All supplies enter the robot through the rear of a cast box on its base. This plate closes the box and carries the fittings. The box's mouth is 240 x 141 mm, with six M4 threads: four on a 222 x 122 mm rectangle and one midway along each long side. Behind the plate, only the middle 208 x 108 mm is free.

It has to carry:
- two heavy-duty sockets, body 34 x 84, flange 43 x 113, M3 holes on 32 x 103
- a battery box, body 30 x 62, M3 holes 76 apart
- an M12 air union
- an M6 earth screw

Plugs are pushed in by hand, and the sockets and the battery are changed from outside. Dusty hall, 300 a year.

A flat plate with this many openings is quickest cut by laser, and 300 a year would not pay for a press tool. It is 3 mm DC01, 240 x 141 mm with 6 mm corners to match the box, and powder coated. Powder insulates, so a 14 mm circle round the earth hole is masked on both faces; otherwise the earth screw might not earth the plate. The M3 threads are plugged for coating, as powder would clog them.

The two sockets are the largest, so they stand side by side in the middle, 56 mm apart. That leaves 13 mm between their flanges for fingers. The battery goes to one side at 86 mm, where its opening ends at 101.5 mm, inside the free 104. Air and earth share the other side, 50 mm apart.

The socket and battery openings are 1 to 2 mm larger than the bodies, so the screws do the locating. The ten M3 holes are tapped in the plate itself. Its 3 mm gives six turns of thread, and sockets and battery then come off from outside with no nuts to hold behind.

CAD program (CadQuery, mm):

```python
"""Connector plate."""

import cadquery as cq

CLEAR = {3: 3.4, 4: 4.5, 5: 5.5, 6: 6.6, 8: 9, 10: 11, 12: 13.5, 16: 18}  # ISO 273


def corners(w, h, about=(0, 0)):
    return [(about[0] + i * w / 2, about[1] + j * h / 2) for i, j in ((1, 1), (-1, 1), (-1, -1), (1, -1))]


BOX_WIDTH = 240
BOX_BOTTOM = 13
BOX_TOP = 153
BOX_HEIGHT = BOX_TOP - BOX_BOTTOM
PLATE, PANEL_SIZE = 3, (BOX_WIDTH, BOX_HEIGHT + 1, 6)
BATTERY = (30, 62, 20)
PLATE_SCREWS = corners(222, 122) + [(0, 61), (0, -61)]
SOCKETS, SOCKET_CUTOUT, SOCKET_PITCH = [(-28, 0), (28, 0)], (35, 86), (32, 103)  # size 16B bulkhead housings
AIR_INLET, EARTH_SPOT, BATTERY_SPOT, BATTERY_PITCH = (-82, 25), (-82, -25), (86, 0), 76

SOCKET_SCREWS = [spot for middle in SOCKETS for spot in corners(*SOCKET_PITCH, middle)]
BATTERY_SCREWS = [(BATTERY_SPOT[0], s * BATTERY_PITCH / 2) for s in (1, -1)]

width, height, radius = PANEL_SIZE

cutouts = (
    cq.Sketch()
    .push(SOCKETS)
    .rect(*SOCKET_CUTOUT)
    .reset()
    .push([BATTERY_SPOT])
    .rect(BATTERY[0] + 1, BATTERY[1] + 1)
    .reset()
    .vertices()
    .fillet(2)
)

plate = (
    cq.Workplane("XY")
    .box(width, height, PLATE, centered=(True, True, False))
    .edges("|Z")
    .fillet(radius)
    .cut(cq.Workplane("XY").placeSketch(cutouts).extrude(PLATE))
    .faces(">Z")
    .workplane(origin=(0, 0, PLATE))
    .pushPoints(PLATE_SCREWS)
    .hole(CLEAR[4])
    .pushPoints([AIR_INLET])
    .hole(12.5)
    .pushPoints([EARTH_SPOT])
    .hole(CLEAR[6])
    .pushPoints(SOCKET_SCREWS + BATTERY_SCREWS)
    .hole(3)  # M3 tapped
)

result = plate
```
